- Inside a hollow leg, a motor turns a lead screw that tilts a load. This part holds motor and screw together and lets them swing.
- Datum: the swing axis, across the leg.
- Leg: 54 x 34 inside, 3 wall. Swing: about 5 degrees, in the 54 direction. Pivots enter through the 34 mm-apart walls and are 18 in diameter.
- Screw journal: 12, with a 51101 thrust bearing (26 outside, 9 high) on each side of a fixed shoulder in this part.
- Above the upper bearing: a coupling, 22 diameter, 24 long, then 3 clearance to the motor. Its pin and set screw, 11 and 20 above its lower end, are fitted from outside.
- Motor: flange 36 x 32, spigot 26, four M3 screws at 29 x 25.
- Load: 6.5 kN along the screw, 13 N m.
- 60 yearly.

The leg leaves 34 mm, so the block is 32 wide: 1 mm free on each side. In the other direction it is 36, which leaves 9 mm a side for the swing.

A floor 22 thick takes the screw's pull from either bearing. The pivots sit in its sides, so the load goes straight from bearing to pivot. Their 18 mm pockets leave 2 mm of floor above and below. At 3 deep they carry 3,250 / (18 x 3) = 60 MPa, the same as the leg's wall. An M5 thread in each pocket holds the pivot.

Above the floor a 26.1 bore, 36 deep, houses bearing and coupling and centres the motor's spigot. Its thinnest wall is 3 mm, which carries only torque. Two 6 mm cross holes reach the coupling's pin and screw.

With pockets on four faces, it is milled from C45 flat bar.

The model, in OpenSCAD:

```openscad
// Jack block. Swings on two trunnions in the leg, with a thrust bearing on each side of its floor and the motor on top.
// The origin is on the screw's axis, 176 below the swing axis; y runs along the swing axis and z up to the motor.

$fn = 96;
eps = 0.01;

PITCH = 0.5;  // M3
TILT_LEVER = 50;
SCREW_TIP = 19;
SCREW_COLLAR = [22, 3];
JACK_OVERRUN = 3;  // one turn of the screw, spare at each end of its nut's travel
JACK_NUT = [28, 28];
THRUST = [12, 26, 9];
JACK_BLOCK = [36, 32];
JACK_FLOOR = 22;
JACK_SKIRT = 4;
JACK_TRUNNION = 18;
JACK_TRUNNION_IN = 3;
COUPLING = [22, 24];
COUPLING_PIN = 3;
COUPLING_PIN_Z = 11;
TANG_SCREW_Z = 20;
MOTOR_FIX = [29, 25];
JACK_STROKE = 2 * TILT_LEVER;
NUT_Z = SCREW_TIP + JACK_OVERRUN + JACK_STROKE;
JACK_FLOOR_Z = NUT_Z + JACK_NUT[1] + JACK_OVERRUN + SCREW_COLLAR[1] + THRUST[2];
JACK_PIVOT_Z = JACK_FLOOR_Z + JACK_FLOOR / 2;
COUPLING_Z = JACK_FLOOR_Z + JACK_FLOOR + THRUST[2];
MOTOR_Z = COUPLING_Z + COUPLING[1] + 3;

module rod(d, z0, z1) {
    translate([0, 0, z0])
        cylinder(d = d, h = z1 - z0);
}

// A blind threaded hole down from z = 0, with the drill's point.
module tapped(d, pitch, depth) {
    core = d - pitch;
    drilled = depth + 3 * pitch;
    rotate_extrude()
        polygon([
            [0, eps],
            [0, -drilled - 0.3 * core],
            [core / 2, -drilled],
            [core / 2, -depth],
            [d / 2, -depth],
            [d / 2, eps]
        ]);
}

difference() {
    translate([-JACK_BLOCK[0] / 2, -JACK_BLOCK[1] / 2, JACK_FLOOR_Z - JACK_SKIRT])
        cube([JACK_BLOCK[0], JACK_BLOCK[1], MOTOR_Z - JACK_FLOOR_Z + JACK_SKIRT]);

    rod(THRUST[0] + 0.1, 0, MOTOR_Z + eps);
    rod(THRUST[1] + 0.1, 0, JACK_FLOOR_Z);
    rod(THRUST[1] + 0.1, JACK_FLOOR_Z + JACK_FLOOR, MOTOR_Z + eps);

    for (s = [-1, 1])
        translate([0, s * JACK_BLOCK[1] / 2, JACK_PIVOT_Z])
            rotate([-s * 90, 0, 0])
                rod(JACK_TRUNNION, -JACK_TRUNNION_IN, eps);
    translate([0, 0, JACK_PIVOT_Z])
        rotate([90, 0, 0])
            cylinder(d = 5, h = JACK_BLOCK[1] + 2 * eps, center = true);

    // for the punch and the key that fix the coupling
    for (z = [COUPLING_PIN_Z, TANG_SCREW_Z])
        translate([0, 0, COUPLING_Z + z])
            rotate([0, 90, 0])
                rod(2 * COUPLING_PIN, -JACK_BLOCK[0], JACK_BLOCK[0]);

    for (x = [-1, 1], y = [-1, 1])
        translate([x * MOTOR_FIX[0] / 2, y * MOTOR_FIX[1] / 2, MOTOR_Z])
            tapped(3, PITCH, 7);
}
```
